- Upper deck of a racing quadcopter, with a battery strapped on top. At full power the battery and an action camera press on it with 25 N.
- Datum: middle of the board stack; X right, Y toward the tail.
- It rests on eight M3 standoffs, 5 mm across: (±16.2, −62.8), (±12.6, ±37.6) and (±10.6, 93.4). Screw heads may stand no more than 0.2 mm above it.
- Two camera plates, 2.35 to 2.65 mm thick, press on it from below at X ±11.25. Each has a tab 5 mm long and 1.4 high at Y −53, which must not show on top.
- A bar just beneath, at Y 42.6 to 45.1, holds the battery lead by a cable tie that is threaded from above.
- The battery strap goes round both side edges.
- An antenna holder rises behind Y 102.4.
- Yearly need: 1,200, at low cost; the shop cuts no carbon or glass laminate.

Routed phenolic laminate, 2.5 mm thick, is cheap and leaves enough depth for both the countersinks and the blind pockets.

DIN 7991 screws have 6 mm heads. In 6.2 mm countersinks at 90° they stand 0.1 mm proud. Each countersink is 1.5 mm deep, so 1 mm of straight hole remains below it. The plate swells into lobes and prongs round the screws, to keep sheet about them.

The pockets for the camera plates are cut from below: 5.04 mm long, 2.7 wide and 1.6 deep. The tabs never touch the bottom, so the plates' shoulders take the clamping, and 0.9 mm of sheet hides them.

Between the screws the deck is 29 mm wide. Both faces are chamfered by 0.3 mm, so that the edge doesn't cut the strap. A hexagonal window, 6.6 × 9.6 mm at Y 42.6, opens on both sides of the bar for the cable tie. The other windows save weight. The rear prongs end near Y 101, clear of the antenna holder.

The model, in CadQuery:

```python
"""Top plate."""

from math import radians, sin, tan
import cadquery as cq

PLATE_T = 2.5
EDGE_CHAMFER = 0.3
WINDOW_R = 1.1  # inside corners, just over the router bit's radius
M3_CLEAR = 3.2
COUNTERSINK_D = 6.2
NOSE_POST = (16.2, -62.8)
TAIL_POST = (10.6, 93.4)
ROOT_POST_X, ROOT_POST_Y = 12.6, 37.6
TOP_HALF = 14.5
TOP_EDGE = [
    (0, -55.8, 2), (9.3, -59.7, 2), (13.7, -74.2, 0.6), (21.1, -62.8, 4), (14.6, -45.7, 3), (17.1, -39.6, 2.5),
    (17.1, -34.4, 2.5), (12.5, -28.8, 1.5), (TOP_HALF, -25.5, 2), (TOP_HALF, 25.5, 2), (12.5, 28.8, 1.5),
    (17.1, 34.4, 2.5), (17.1, 39, 2.5), (TOP_HALF, 42.4, 2), (TOP_HALF, 83.5, 2), (12.4, 87.3, 1.5),
    (15.1, 91.8, 3), (14.3, 95.8, 4), (10.6, 101.8, 0.6), (6.6, 95.4, 4), (5, 90.6, 3),
    (0, 87.6, 4)]
CENTRE_HEXAGON = (0, 0, 12, 14.2)
DECK_HEXAGON = (0, 42.6, 6.6, 9.6)
TOP_HEXAGONS = [
    CENTRE_HEXAGON, DECK_HEXAGON, (5.25, -43, 5.5, 6.5), (0, -19.8, 6.6, 10), (0, 19.8, 6.6, 10),
    (8.6, 45.2, 4.2, 5.6), (4.2, 52.8, 5, 5.8), (0, 61.5, 6.6, 9.4), (8.6, 62.2, 4.2, 10)]
BROW_WINDOW = [(2.1, -54.2), (6.5, -56.8), (8.7, -55.5), (8.7, -52.9), (4.3, -50.4), (2.1, -51.7)]
STRAP_WINDOW = [(2.7, 10.8), (4.7, 9.6), (9.4, 12.4), (9.4, 22.2), (7.7, 23.2), (5.9, 22.2), (5.9, 15.1), (2.7, 13.2)]
KNEE_WINDOW = [(2.1, 28), (6, 25.7), (7.5, 26.6), (7.5, 28.2), (4.7, 29.8), (4.7, 35.4), (3.4, 36.2), (2.1, 35.4)]
TAIL_LOUVRE = [(1.6, 69), (3.8, 67.7), (9.9, 71.2), (9.9, 73.8), (7.6, 75.1), (1.6, 71.6)]
TAIL_LOUVRE_PITCH, TAIL_LOUVRE_COUNT = 7.5, 3
CAMERA_GAP = 20  # micro camera: 19 wide between the isolators, 20 without them
CHEEK_X = (CAMERA_GAP + PLATE_T) / 2
HEAD_TAB = -53
TAB_L = 5
HEAD_TAB_H = 1.4
SLOT_W = PLATE_T + 0.2  # takes the tabs' uncut faces on the thickest sheet
POCKET_L, POCKET_DEPTH = TAB_L + 0.04, HEAD_TAB_H + 0.2  # the top plate lifts off the head tabs
DOGBONE_D, DOGBONE_INSET, SLOT_MOUTH_R = 1, 0.3, 1


def both_sides(*places):
    """The places on the right, and their mirror images."""
    return [(side * x, y) for x, y in places for side in ((-1, 1) if x else (1,))]


def whole(half):
    """All corners of a symmetric outline, from those of its right half."""
    return half + [(-x, *rest) for x, *rest in reversed(half) if x]


def outline(corners, radius=0):
    """A polygon with rounded corners; a corner is (x, y) or (x, y, its own radius)."""
    points, radii, ends = [cq.Vector(*c[:2]) for c in corners], [c[2] if len(c) > 2 else radius for c in corners], []
    for k, (at, r) in enumerate(zip(points, radii)):
        back, on = (points[k - 1] - at).normalized(), (points[(k + 1) % len(points)] - at).normalized()
        half = back.getAngle(on) / 2
        ends.append((at + back * (r / tan(half)), at + (back + on).normalized() * (r / sin(half) - r), at + on * (r / tan(half))))
    edges = []
    for k, r in enumerate(radii):
        edges.append(cq.Edge.makeLine(ends[k - 1][2], ends[k][0]))
        if r:
            edges.append(cq.Edge.makeThreePointArc(*ends[k]))
    return cq.Wire.assembleEdges(edges)


def hexagon(x, y, flats, length):
    """Corners of a hexagon that points along Y and is stretched to its length."""
    side = length / 2 - flats / 2 * tan(radians(30))
    return [(x + u, y + v) for u, v in whole([(0, -length / 2), (flats / 2, -side), (flats / 2, side), (0, length / 2)])]


def pair(corners):
    """An outline on the right and its mirror image."""
    return [corners, [(-x, *rest) for x, *rest in corners]]


def fore_and_aft(corners):
    """An outline behind the stack and its mirror image ahead of it."""
    return [corners, [(x, -y) for x, y in corners]]


def hexagons(rows):
    return [hexagon(*place, flats, length) for x, y, flats, length in rows for place in both_sides((x, y))]


TAIL_POSTS, GUIDE_POSTS = both_sides(TAIL_POST), both_sides((ROOT_POST_X, ROOT_POST_Y))
LONG_POSTS = both_sides(NOSE_POST) + TAIL_POSTS
SHORT_POSTS = both_sides((ROOT_POST_X, -ROOT_POST_Y)) + GUIDE_POSTS
TAB_POCKETS = both_sides((CHEEK_X, HEAD_TAB))


def tab_slot(length, depth):
    """The room for a camera plate's tab, from z = 0 up: corners relieved, and a lead-in at the mouth."""
    mouth = (
        cq.Sketch()
        .rect(SLOT_W + 2 * EDGE_CHAMFER, length + 2 * EDGE_CHAMFER)
        .vertices()
        .fillet(SLOT_MOUTH_R)
        .reset()
    )
    return (
        cq.Workplane("XY")
        .rect(SLOT_W, length)
        .extrude(depth)
        .rarray(SLOT_W - 2 * DOGBONE_INSET, length - 2 * DOGBONE_INSET, 2, 2)
        .circle(DOGBONE_D / 2)
        .extrude(depth)
        .union(cq.Workplane("XY").placeSketch(mouth).extrude(2 * EDGE_CHAMFER, taper=45))
    )


pocket = tab_slot(POCKET_L, POCKET_DEPTH)
louvres = [[(x, y + k * TAIL_LOUVRE_PITCH) for x, y in TAIL_LOUVRE] for k in range(TAIL_LOUVRE_COUNT)]
right = [BROW_WINDOW, *fore_and_aft(STRAP_WINDOW), *fore_and_aft(KNEE_WINDOW), *louvres]
windows = hexagons(TOP_HEXAGONS) + [window for corners in right for window in pair(corners)]

piece = cq.Workplane("XY").add(outline(whole(TOP_EDGE))).toPending().extrude(PLATE_T)
piece = piece.faces(">Z").edges().chamfer(EDGE_CHAMFER)
piece = piece.faces("<Z").edges().chamfer(EDGE_CHAMFER)  # the battery strap runs round this edge
piece = piece.cut(
    cq.Workplane("XY")
    .newObject([outline(corners, WINDOW_R) for corners in windows])
    .toPending()
    .extrude(PLATE_T)
)
for x, y in TAB_POCKETS:  # blind, for the camera plates
    piece = piece.cut(pocket.translate((x, y, 0)))
piece = (
    piece.faces(">Z")
    .workplane(origin=(0, 0, PLATE_T))
    .pushPoints(LONG_POSTS + SHORT_POSTS)
    .cskHole(M3_CLEAR, COUNTERSINK_D, 90)
)

result = piece
```
